This housing holds the two bearings in which a UAV's nose leg steers. It hangs under a floor plate in the nose. Heights are below the floor's underside.
- Floor: 4.76 mm thick, with a 30 mm hole on the steering axis and four holes for M5 × 12 screws on a 54 mm circle, driven from above.
- Bearings: two 6203 (17 × 40 × 12), the upper one from 0 to 12 mm and the lower from 56.35 to 68.35 mm.
- The shaft's 23 mm collar meets the lower bearing from below. The leg's head turns at 72.35 mm.
- The lower end passes a 51 mm hole in the belly panel.
- Load at the wheel: 370 N upward, 34 mm behind the axis, and 185 N sideways at the ground, 506 mm below the floor.

Side load at the ground is what counts. Its lever to the lower bearing is 444 mm, and the bearings' middles are 56.35 mm apart, so the upper one takes 185 × 444 / 56.35 = 1.5 kN. The two seats must therefore be in line, and a round part turned from 6061-T6 bar does that well.

The body is 48 mm across, which leaves 4 mm of wall round the seats and passes the belly hole. Seats are bored 39.99 mm for a light press. Between them the bore narrows to 35 mm, so each outer ring has a shoulder. The floor's smaller hole keeps the upper bearing in. The lower seat is 13 mm deep, 1 mm more than its bearing, and the top of the shaft's collar runs in that recess.

At 69.35 mm long the housing stays 3 mm clear of the leg. A flange of 70 × 6 mm takes the four M5 threads. The outside is anodised against spray.

The part in CadQuery (millimetres):

```python
"""Steering head. z runs up from its lower end, so the floor's underside is at z = 69.35.
BAR_TOP and HEAD_Z are the heights of that underside and of the lower end above the runway."""

import cadquery as cq

LEAD_IN = 0.5
SEAT_PRESS = 0.01
BAR = 12.7
BAR_Z = 500
BAR_TOP = BAR_Z + BAR / 2
HEAD_Z, HEAD_D, HEAD_FLANGE, HEAD_PCD = 437, 48, (70, 6), 54
STEER_BEARING = (17, 40, 12)


def turned(*profile):
    """A solid of revolution about z from (radius, z) corners."""
    return cq.Workplane("XZ").polyline(profile).close().revolve(360, (0, 0, 0), (0, 1, 0))


HEAD_L, HEAD_BORE, HEAD_SEAT_D, HEAD_SEATS = BAR_TOP - HEAD_Z, 35, STEER_BEARING[1] - SEAT_PRESS, (STEER_BEARING[2] + 1, STEER_BEARING[2])

seat_r, rim, flange, (low, high) = HEAD_SEAT_D / 2, HEAD_D / 2, HEAD_FLANGE[0] / 2, HEAD_SEATS
head = turned(
    (seat_r + LEAD_IN, 0), (rim - LEAD_IN, 0), (rim, LEAD_IN), (rim, HEAD_L - HEAD_FLANGE[1]), (flange, HEAD_L - HEAD_FLANGE[1]), (flange, HEAD_L),
    (seat_r + LEAD_IN, HEAD_L), (seat_r, HEAD_L - LEAD_IN), (seat_r, HEAD_L - high), (HEAD_BORE / 2, HEAD_L - high), (HEAD_BORE / 2, low), (seat_r, low), (seat_r, LEAD_IN),
)
head = (
    head.faces(">Z").workplane(origin=(0, 0, HEAD_L))
    .polarArray(HEAD_PCD / 2, 45, 360, 4)
    .hole(5)
)

result = head
```
